Inside a small gearbox, a short shaft carries the last gear and drives a sweeping brush at 125 rpm, with 0.013 N·m in normal work and 0.07 N·m when the brush jams. Along the shaft from the gear's inner face, in mm: the nylon gear has a 5.92 bore from 0 to 3.0, then an 8.3 counterbore to 3.8; a bronze bush of 6 bore runs from 4.1 to 12.1; the brush's polypropylene hub has a square socket from 13.3 to 19.6, which narrows from 4.67 at its mouth to 4.54 at its floor, and an M2 screw through the hub reaches 4.3 into the shaft's end. The user may pull on the brush, and the shaft must stay in. Dust and hair get at the outer end; 120,000 are needed a year.

At 120,000 a year, cold heading in soft C10C steel forms the collar and the square with almost no waste, where turning would cut the whole shaft down from collar size. Only the journal is then ground, to 5.97 mm, for 0.03 mm of play in the bush.

The 6 mm seat presses into the gear's bore with 0.08 mm of interference. A smooth fit alone is too weak for a jam: once the nylon has crept and taken up damp (about 500 MPa), a gear of 10.45 mm across its tooth roots grips 2.3 mm of seat with about 2.8 MPa, which at a friction of 0.2 holds 0.07 N·m, with nothing in hand. So the seat has a rolled straight knurl, 2 mm long, of 24 teeth and 6.1 mm across their crests. To slip, the crept gear must climb the teeth's flanks, which slope at about 16°; at the same grip and friction this takes about 0.17 N·m, more than twice the jam's torque. An 8 mm collar, 0.9 mm thick, sits in the gear's counterbore. It stops the gear when it is pressed on, and it meets the bush after 0.2 mm if someone pulls the brush.

A 4.5 mm square drives the hub, so the screw carries no torque. In a jam its faces press on the plastic with about 3 MPa at their edges if they bear along their whole length. The socket's taper makes the deep end bear first; if only the last 2 mm carried, it would be about 10 MPa, still well under the 30 or so at which polypropylene yields. The square's corners are rounded to 5.8 mm across and pass through the bush. The M2 thread is 5.5 mm deep in a 7 mm hole, which leaves room below the tap.

The model, in build123d:

```python
"""Brush axle. z runs toward the brush, and the gear's inner face lies at z = 9.4."""

from build123d import *

AXLE_SCREW = (2, 6, 4, 1.6, 5, 0.3)
PITCH = {2: 0.4, 3: 0.5}
OUTPUT_Z = 9.4
BUSH, TAIL_BUSH, TAIL_BUSH_Z, JOURNAL_PLAY = (6, 10, 8), (4, 7, 3), 2.2, 0.03  # bore, outside, length
AXLE_COLLAR, AXLE_TAP = (8, 12.4, 13.3), (5.5, 7)  # collar: diameter, from, to; depth of the thread and of its hole
SQUARE, SQUARE_Z, SQUARE_END = 4.5, 22.7, 29  # drives the brush, so its screw carries no torque
KNURL, KNURL_TEETH = 0.05, 24  # height of the crests above the gear's seat, and their number


def rect(x0, x1, y0, y1, r=0):
    with BuildSketch() as s:
        with Locations(((x0 + x1) / 2, (y0 + y1) / 2)):
            RectangleRounded(abs(x1 - x0), abs(y1 - y0), r) if r else Rectangle(abs(x1 - x0), abs(y1 - y0))
    return s.sketch


def about(at, size, grow=0, r=0):
    return rect(at[0] - size[0] / 2 - grow, at[0] + size[0] / 2 + grow, at[1] - size[1] / 2 - grow, at[1] + size[1] / 2 + grow, r)


def discs(d, *centres):
    with BuildSketch() as s:
        with Locations(*(centres or [(0, 0)])):
            Circle(d / 2)
    return s.sketch


def poly(*points):
    """A third number rounds that corner."""
    area = sum(a[0] * b[1] - a[1] * b[0] for a, b in zip(points, points[1:] + points[:1]))
    with BuildSketch() as s:
        Polygon(*[p[:2] for p in (points if area > 0 else points[::-1])], align=None)
        for x, y, r in (p for p in points if any(p[2:])):
            fillet(s.vertices().sort_by_distance((x, y, 0))[0], r)
    return s.sketch


def prism(sketch, start, end, draft=0, plane=Plane.XY, r=0):
    """The sketch as drawn at start, drawn out to end along the plane's normal, and narrowing on the way by draft; r rounds the edges of its end."""
    way, solids = Vector(0, 0, end - start), []
    for face in sketch.faces():
        solid = Solid.extrude(face.moved(Location((0, 0, start))), way)
        if draft:
            sides = [f for f in solid.faces() if abs(f.normal_at().Z) < 0.5]
            solid = solid.draft(sides, Plane((0, 0, start), z_dir=way), draft)
        if r:
            solid = solid.fillet(r, solid.edges().group_by(Axis.Z)[-1 if end > start else 0])
        solids.append(solid.moved(plane.location))
    return solids[0] if len(solids) == 1 else Part() + solids


def pocket(sketch, start, end, draft=0, plane=Plane.XY, r=0):
    add(prism(sketch, start, end, draft, plane, r), mode=Mode.SUBTRACT)


def turned(*profile, at=(0, 0), start=0, arc=360):
    """A profile of (radius, z) points revolved about an upright axis."""
    face = poly(*profile).face().moved(Plane.XZ.location)
    return Solid.revolve(face, arc, Axis.Z).moved(Location((*at, 0), (0, 0, start)))


def knurl(d, start, end):
    """Straight teeth on a seat that is pressed into plastic."""
    corners = [Vector(d / 2 + (-KNURL if k % 2 else KNURL), 0, 0).rotate(Axis.Z, 180 * k / KNURL_TEETH) for k in range(2 * KNURL_TEETH)]
    add(prism(poly(*[tuple(corner)[:2] for corner in corners]), start, end))


def axle_profile(tail, stock=0):
    r, (collar, start, end) = BUSH[0] / 2, AXLE_COLLAR
    journal, small, shoulder = r - JOURNAL_PLAY / 2 + stock, (TAIL_BUSH[0] - JOURNAL_PLAY) / 2 + stock, TAIL_BUSH_Z + TAIL_BUSH[2] + 0.1
    inner = [(0, TAIL_BUSH_Z), (small - 0.3, TAIL_BUSH_Z), (small, TAIL_BUSH_Z + 0.3), (small, shoulder), (r - 0.3, shoulder), (r, shoulder + 0.5)] if tail else [
        (0, OUTPUT_Z), (r - 0.3, OUTPUT_Z), (r, OUTPUT_Z + 0.5)]
    return [*inner, (r, start), (collar / 2, start), (collar / 2, end), (journal, end), (journal, SQUARE_Z), (r - 0.1, SQUARE_Z), (r - 0.1, SQUARE_END - 0.8), (SQUARE / 2 - 0.2, SQUARE_END), (0, SQUARE_END)]


def axle(tail):
    add(turned(*axle_profile(tail)))
    pocket(discs(BUSH[1]) - about((0, 0), (SQUARE, SQUARE)), SQUARE_Z, SQUARE_END)
    pocket(discs(AXLE_SCREW[0]), SQUARE_END, SQUARE_END - AXLE_TAP[0])
    pocket(discs(AXLE_SCREW[0] - PITCH[AXLE_SCREW[0]]), SQUARE_END, SQUARE_END - AXLE_TAP[1])


with BuildPart() as shaft:
    axle(False)
    knurl(BUSH[0], OUTPUT_Z + 0.6, OUTPUT_Z + 2.6)  # carries a jam's torque from the gear, and ends short of the lead-in of its bore

result = shaft.part
```
